A wall-hung hand dryer needs a back that carries its works and lift-off cover. Origin: wall surface, centre line, cover's underside. x is sideways, d from the wall, z up.

- Wall: grommets (12 mm hole, 1.5 mm groove) at x ±62.5, z 22 and 247; groove centred at d 2.5.
- Blower flange: rests at z 189; M4 screws from above at x ±59, d 14.
- Bracket legs: outer faces at x ±54.7; M4 threads at d 14, z 101.
- Cover, 189 inside: its lip lands at z 292.8, d 14.7, with hooks 24 wide and 4 long at x ±59. Lugs (M5) bear down at z 10.5, x ±70.5, d 25; uprights at d 35.9.
- Splash enters through slots at d 9–18, 23–32 and 37–46, within x ±38.
- Cable: x 52, d 14 from below, or 20 mm conduit behind.
- M4 earth point.
- Screwdrivers from below: x −27, d 23 and 32, through 4 mm holes in the cover; x −45.5, d 12.5.
- Load: 215 N down on the lip.
- 10,000 a year.

One sheet can do all of this if its edges and tabs fold the same way. I use galvanised steel, 1.52 mm to suit the grommets, made in a progressive die.

The top folds into a flange at z 292.8, where the cover's lip stands. The load acts 12.2 mm from the sheet's middle: 215 × 12.2 N·mm over the 160 mm of width left beside the upper wall holes gives 43 MPa, low for this steel. Slots 3.2 mm wide take the hooks. They widen to 7 mm in the middle so that a driver reaches the blower screws below.

Four lanced tabs, 14 mm wide, carry the blower flange and bracket legs; the lower pair leaves 0.3 mm a side. Reliefs flank their bends.

The bottom folds into a foot. At the sides it stops at d 33, clear of the lug uprights. Its middle tongue runs to d 51 over the intake, with slots at d 20.5 and 34.5, between the cover's rows. Three holes let the screwdrivers through. The two at x −27 lie straight above the cover's own, which if left open would give splash two ways up, each 4 mm wide. So I ask the cover's designer for two rubber plugs to close them, made for a 4 mm hole in 1.2 mm sheet, with heads at most 8 mm wide, as the holes are 9 mm apart. They are pushed in from below once the cover hangs, where the foot leaves 7.8 mm above its floor, and pulled out for adjusting and before it is lifted off: raised 4.5 mm to free its hooks, its floor passes only 0.8 mm under the air nozzles, too little for a plug's inner bead. Until the cover has its plugs, splash can still pass the foot at these two holes. A raised boss takes the earth screw, and a half-sheared disc the conduit.

CAD program (FreeCAD, mm):

```python
"""Base plate."""

import FreeCAD as App
import Part
from FreeCAD import Vector

HEIGHT = 300
T, BEND_R = 1.21, 1.5
INTAKE_PITCH, INTAKE_ROWS = 9, {-13.5: 8, -27.5: 9, -41.5: 8}
TRIMMERS = [(-27, -32), (-27, -23)]  # air speed, sensor range
SEATS = [(-70.5, -25), (70.5, -25)]
SEAT_H = 2.5
ENTRY = (52, -14)
RAIL_H = 6
HOOK_W = 24
HOOK_SLOT = 3.2
FLOOR_Z = 6.5
PLATE_T, PLATE_W, WALL_SLEEVE_L = 1.52, 184, 5  # the wall screws tighten on the sleeves, which squeeze each grommet by 0.5
PLATE_BACK = (PLATE_T - WALL_SLEEVE_L) / 2
PLATE_FRONT = PLATE_BACK - PLATE_T
FOOT_Z, HEAD_Z = FLOOR_Z + SEAT_H, HEIGHT - T - RAIL_H
WALL_HOLES = [(x, z) for x in (-62.5, 62.5) for z in (22, 247)]  # for 1/4 inch wall screws
GROMMET_HOLE = 12
TAB_W, TAB_REACH, TAB_HOLE_Y, SHELF_X, CHEEK_Z, CHEEK_PLAY = 14, 21, -14, 59, 101, 0.3
DRIVER_HOLE = 7
EARTH, EARTH_BOSS_D, EARTH_BOSS_H = (76, 118), 13, 3
KNOCKOUT, KNOCKOUT_D, KNOCKOUT_H = (72, 160), 20, 0.8  # takes the installer's 20 mm conduit bush or grommet
CLINCH_HOLE = {4: 5.4, 5: 6.4}
FLANGE = 3
RIM_Z = 192
LEG_X = 53.5
LEG_OUT = LEG_X + T
CONTROL_Y = -31
CONTROL_SCREWS = [(-45.5, -18.5), (45.5, 18.5)]


def fillet(shape, radius, middles):
    """Round the edges that have these midpoints."""
    edges = [e for e in shape.Edges if any(e.CenterOfMass.distanceToPoint(m) < 0.001 for m in middles)]
    return shape.makeFillet(radius, edges)


def slot(length, width, x, y, z):
    """A slot along X through the sheet whose underside is at z."""
    r = width / 2
    a = length / 2 - r
    outline = Part.Wire([
        Part.LineSegment(Vector(x - a, y - r, z), Vector(x + a, y - r, z)).toShape(),
        Part.Arc(Vector(x + a, y - r, z), Vector(x + a + r, y, z), Vector(x + a, y + r, z)).toShape(),
        Part.LineSegment(Vector(x + a, y + r, z), Vector(x - a, y + r, z)).toShape(),
        Part.Arc(Vector(x - a, y + r, z), Vector(x - a - r, y, z), Vector(x - a, y - r, z)).toShape(),
    ])
    return Part.Face(outline).extrude(Vector(0, 0, PLATE_T))


def dish(d, h, face):
    """One side of an emboss with walls at 45 degrees."""
    return Part.makeCone(d / 2 + h, d / 2, h, Vector(EARTH[0], face, EARTH[1]), Vector(0, -1, 0))


def baffle():
    """The foot's slots lie between the rows of the intake, so that no splash has a straight way up through them; the two round holes lie in line with the cover's, which need rubber plugs."""
    rows = list(INTAKE_ROWS)
    slots = [(k * 1.5 * INTAKE_PITCH, (a + b) / 2) for a, b in zip(rows, rows[1:]) for k in range(-2, 3)]
    cutters = [slot(10, 3, x, y, FOOT_Z) for x, y in slots if x != TRIMMERS[0][0]]
    cutters += [Part.makeCylinder(2, PLATE_T, Vector(x, y, FOOT_Z)) for x, y in TRIMMERS]
    return cutters


def lanced_tabs():
    """Where the four tabs bear: z points out of that face, y toward the wall."""
    shelves = [App.Placement(Vector(s * SHELF_X, 0, RIM_Z - FLANGE), App.Rotation()) for s in (-1, 1)]
    cheeks = [
        App.Placement(Vector(s * (LEG_OUT + CHEEK_PLAY), 0, CHEEK_Z), App.Rotation(Vector(0, 1, 0), -90 * s))
        for s in (-1, 1)
    ]
    return shelves, cheeks


t = PLATE_T
shelves, cheeks = lanced_tabs()
root = -t - BEND_R - 2

profile = [
    (PLATE_BACK, root), (PLATE_BACK, 0), (-TAB_REACH, 0),
    (-TAB_REACH, -t), (PLATE_FRONT, -t), (PLATE_FRONT, root),
]
outline = Part.makePolygon([Vector(-TAB_W / 2, y, z) for y, z in profile + profile[:1]])
tab = Part.Face(outline).extrude(Vector(TAB_W, 0, 0))
tab = fillet(tab, BEND_R, [Vector(0, PLATE_FRONT, -t)])
tab = fillet(tab, BEND_R + t, [Vector(0, PLATE_BACK, 0)])
tab = fillet(tab, 2, [Vector(s * TAB_W / 2, -TAB_REACH, -t / 2) for s in (-1, 1)])

side = TAB_W / 2 + 2
bottom = root + 1
top = bottom + TAB_REACH + PLATE_BACK + 3.5
left, right = [
    Part.Arc(Vector(x - 1, 0, bottom), Vector(x, 0, bottom - 1), Vector(x + 1, 0, bottom)).toShape()
    for x in (-side + 1, side - 1)
]  # bend reliefs
outline = Part.Wire([
    left,
    Part.LineSegment(Vector(-side + 2, 0, bottom), Vector(side - 2, 0, bottom)).toShape(),
    right,
    Part.LineSegment(Vector(side, 0, bottom), Vector(side, 0, top)).toShape(),
    Part.LineSegment(Vector(side, 0, top), Vector(-side, 0, top)).toShape(),
    Part.LineSegment(Vector(-side, 0, top), Vector(-side, 0, bottom)).toShape(),
])
window = Part.Face(outline).extrude(Vector(0, -5, 0))
window = fillet(window, 1, [Vector(s * side, -2.5, top) for s in (-1, 1)])

profile = [
    (-51, FOOT_Z), (PLATE_BACK, FOOT_Z), (PLATE_BACK, HEAD_Z), (-TAB_REACH, HEAD_Z),
    (-TAB_REACH, HEAD_Z - t), (PLATE_FRONT, HEAD_Z - t), (PLATE_FRONT, FOOT_Z + t), (-51, FOOT_Z + t),
]
outline = Part.makePolygon([Vector(-PLATE_W / 2, y, z) for y, z in profile + profile[:1]])
plate = Part.Face(outline).extrude(Vector(PLATE_W, 0, 0))
plate = fillet(plate, BEND_R, [Vector(0, PLATE_FRONT, z) for z in (FOOT_Z + t, HEAD_Z - t)])
plate = fillet(plate, BEND_R + t, [Vector(0, PLATE_BACK, z) for z in (FOOT_Z, HEAD_Z)])

# leaves the tongue
plate = plate.cut([
    Part.makeBox(PLATE_W - 84, 40, 10, Vector(s * PLATE_W / 2 - (PLATE_W - 84) / 2, -73, FOOT_Z - 5))
    for s in (-1, 1)
])
corners = [
    (42, -51, FOOT_Z + t / 2), (42, -33, FOOT_Z + t / 2),
    (PLATE_W / 2, -33, FOOT_Z + t / 2), (PLATE_W / 2, -TAB_REACH, HEAD_Z - t / 2),
]
plate = fillet(plate, 2, [Vector(s * x, y, z) for x, y, z in corners for s in (-1, 1)])

for places, hole_d in ((shelves, CLINCH_HOLE[4]), (cheeks, 4.5)):
    drilled = tab.cut(Part.makeCylinder(hole_d / 2, t, Vector(0, TAB_HOLE_Y, -t)))
    for place in places:
        opening = window.copy()
        opening.Placement = place
        lanced = drilled.copy()
        lanced.Placement = place
        plate = plate.cut(opening).fuse(lanced)
plate = plate.removeSplitter()

plate = plate.cut(baffle())
foot_holes = [(ENTRY, GROMMET_HOLE)]
foot_holes += [(seat, 6.5) for seat in SEATS]
foot_holes += [((CONTROL_SCREWS[0][0], CONTROL_Y - CONTROL_SCREWS[0][1]), DRIVER_HOLE)]
plate = plate.cut([Part.makeCylinder(d / 2, t, Vector(x, y, FOOT_Z)) for (x, y), d in foot_holes])

# slots for the hooks, widened for a driver over the shelf screws
for x in (-SHELF_X, SHELF_X):
    plate = plate.cut(slot(HOOK_W + 1 + HOOK_SLOT, HOOK_SLOT, x, TAB_HOLE_Y, HEAD_Z - t))
    plate = plate.cut(Part.makeCylinder(DRIVER_HOLE / 2, t, Vector(x, TAB_HOLE_Y, HEAD_Z - t)))

knockout_front, knockout_back = [
    Part.makeCylinder(KNOCKOUT_D / 2, KNOCKOUT_H, Vector(KNOCKOUT[0], face, KNOCKOUT[1]), Vector(0, -1, 0))
    for face in (PLATE_FRONT, PLATE_BACK)
]
plate = plate.fuse(dish(EARTH_BOSS_D, EARTH_BOSS_H, PLATE_FRONT)).fuse(knockout_front)
plate = plate.cut(dish(EARTH_BOSS_D, EARTH_BOSS_H, PLATE_BACK)).cut(knockout_back)

wall_holes = [(hole, GROMMET_HOLE) for hole in WALL_HOLES] + [(EARTH, CLINCH_HOLE[4])]
plate = plate.cut([
    Part.makeCylinder(d / 2, 10, Vector(x, 0, z), Vector(0, -1, 0)) for (x, z), d in wall_holes
])

result = plate.removeSplitter()
Part.show(result)
```
